On each side of a driverless forklift, a piece is needed that carries the bumper rail on the frame's side plate; 400 are needed a year, for freezers and wet docks. Measured back from the load axle and up from the floor, the side plate's lower edge is at 62 mm height, the rail's inner face stands 19 mm outside the side plate from 300 mm back and between 47 and 97 mm high, a wheel guard ends at 122 mm back, and the scanner plate begins at 885 mm. A thin side panel hangs 23 mm outside the side plate, its lower edge rising from 206 mm high at 238 mm back to 263 mm at 945 mm, the battery slides out above 246 mm between 360 and 596 mm back, and a stalled truck pushes up to 3.5 kN into the rail, shared by both sides.

The rail needs a solid seat 19 mm outside the side plate. One thickness of 19.05 mm plate fills that gap, so no brackets or spacers are needed. I choose S355, like the frame it is welded to, and laser cut it flat; the 1.75 kN per side is small for such a section.

The plate runs from 135 to 880 mm behind the axle. That leaves 12 mm to the wheel guard and 5 mm to the scanner plate. Its lower edge is flush with the side plate at 62 mm.

The top edge slopes from 207 to 266 mm, parallel to the panel's lower edge and about 8 mm above it. The panel therefore overlaps the plate from 238 mm back; ahead of that, the plate's top edge is uncovered. Where the battery comes out, the edge is at most 243 mm high, below the battery's path. The front top corner is cut back and rounded.

The model, in CadQuery:

```python
"""Leg plate.

The corners are measured from the load axle and the floor; the solid's origin lies 478 mm behind the axle, 62 mm up and in the middle of the thickness.
"""

import cadquery as cq

T19 = 19.05
FRAME_Z = 62
BAY_X = 478  # middle of the battery bay

corners = [(135, FRAME_Z), (880, FRAME_Z), (880, 266), (150, 207), (135, 185)]


def corner(x, z):
    """Selects the edge across the thickness at (x, z)."""
    return cq.selectors.NearestToPointSelector((x - BAY_X, 0, z - FRAME_Z))


result = (
    cq.Workplane("XZ", origin=(-BAY_X, T19 / 2, -FRAME_Z))
    .polyline(corners)
    .close()
    .extrude(T19)
    .edges("|Y")
    .edges(corner(880, 266))
    .fillet(5)
    .edges("|Y")
    .edges(corner(150, 207) + corner(135, 185))
    .fillet(10)
)
```
